Two pinions under a moving robot carriage run on a fixed rack inside a sheet guard. Close one open end of that guard, across the direction of travel, so that no fingertip reaches the teeth (ISO 13857).

Datum: the rack's tooth tips (x, positive into the rack) and the carriage's underside (depths below it).

- Guard: back at x = −95.4, bottom at depth 136.6. Your part is fixed to it.
- Rack: from x = 0, depths 79.6 to 108.6.
- Rack seat: from x = 8.6, depths 108.6 to 133.2.
- Strip behind the rack: x = 29 to 40.6, top at depth 83.2.
- Beam top: depth 79.6, flat from x = 64.6 on; from x = 40.6 its edge is rounded to 24.
- Rail pad: from x = 75.6, depths 60 to 79.6.

Rack, seat, beam and pad stand still while your part passes them at 1 m/s, and it mustn't touch. The rack runs true to the carriage. The seat's edge, the strip's top, the beam and the pad's edge are left as welded, and may stand up to 4 nearer to your part than given. The nearest pinion teeth are 13 behind it, and the nearest mesh with the rack is 45 behind. No load but a knock. 80 a year.

A flat cheek whose edge follows the fixed parts closes the opening best. The question is the gap. ISO 13857 allows slots up to 4 mm when the danger is at least 2 mm behind, so I keep 4 to the rack. That is also enough running clearance there, as the rack lies on a ground seat, but not beside the parts that are left as welded. Seat, beam and pad may stand up to 4 nearer, which would use up the whole gap, and the cheek would strike them. There I keep 6, which leaves at least 2 to run in.

The edge therefore steps from x = 2.6 beside the rack seat to x = −4 at the teeth, passes 4 above the rack, rises between x = 22 and 24 to pass 6 above the beam, and ends at x = 69.6 before the rail pad. In the corners round the rack the gap grows to about 5. There the standard asks for 10 mm of distance, and the teeth are 13 away. Beside seat, beam top and pad the gaps are 6 at most, and up to 8 in the corners, where the standard asks for 20 mm of distance; the teeth are over 20 away from these places.

One weak spot is left: over the beam's rounded edge an opening of about 12.5 remains, some 60 from the mesh, where the standard asks for at least 120. I ask the beam's designer for a filler there, level with the beam's top from x = 29 to 64.6, which also covers the strip behind the rack. The cheek's edge rises early enough to clear the filler too, should that stand 4 nearer.

The guard itself needs the same room. I ask its designer to end the bottom at x = 2.6 instead of 4.6, and the wall before the pad at x = 69.6 and depth 73.6 instead of 71.6 and 75.6.

All corners are rounded to 2, so that the edge doesn't cut a fitter's hand.

It carries nothing, so 3.04 S235 sheet is enough.  The cheek is tumbled to take off burrs, welded to the guard and painted with it.

CAD program (OpenSCAD, mm):

```openscad
// Guard cheek. Its edge follows rack seat, rack, beam and rail pad.
//
// Here x counts from the track's middle, 329.4 more than from the rack's tooth tips, and y is the height above the floor, 379.6 less the depth below the carriage.

$fn = 96;

SHEET = 3.04;
TRUING = 4;
SKIM = 0.4;
BEAM_X = 445;
BEAM_W = 150;
BEAM_TOP = 300;
BEAM_IN = BEAM_X - BEAM_W / 2;
PAD_W = 80;
PAD_T = 16 + TRUING - SKIM;
SHOULDER_W = 8 + TRUING - SKIM;
RAIL_Z = BEAM_TOP + PAD_T;
BLOCK_H = 60;
RACK_SIDE = 29;
RACK_GAP = SHOULDER_W;  // the strip behind the rack
RACK_X = BEAM_IN - RACK_GAP;
RACK_Z = BEAM_TOP - RACK_SIDE;
LEDGE_W = 32;
CARRIAGE_Z = RAIL_Z + BLOCK_H;
PAN_X = 234;
PAN_Z = 243;
PAN_GAP = 4;
WELD_GAP = PAN_GAP + 2;  // seat, beam and pad are left as welded, and may stand 4 nearer
PAN_FLOOR = BEAM_IN - LEDGE_W - WELD_GAP - PAN_X;

seat = PAN_X + PAN_FLOOR;
teeth = RACK_X - RACK_SIDE - PAN_GAP;
pad = BEAM_X - PAD_W / 2 - WELD_GAP;
low = RACK_Z - PAN_GAP;
high = BEAM_TOP + PAN_GAP;
higher = BEAM_TOP + WELD_GAP;
rise = RACK_X - 7;  // clears the beam's filler, which starts behind the rack and may stand 4 nearer

// Rounds all corners, outer and inner, to radius r.
module rounded(r) {
    offset(r = -r) offset(delta = r)
        offset(r = r) offset(delta = -r)
            children();
}

module shape() {
    rounded(PAN_GAP / 2)
        polygon([
            [PAN_X, PAN_Z],
            [seat, PAN_Z],
            [seat, low],
            [teeth, low],
            [teeth, high],
            [rise, high],
            [rise + 2, higher],
            [pad, higher],
            [pad, CARRIAGE_Z],
            [PAN_X, CARRIAGE_Z]
        ]);
}

module cheek() {
    linear_extrude(height = SHEET, center = true)
        shape();
}

cheek();
```
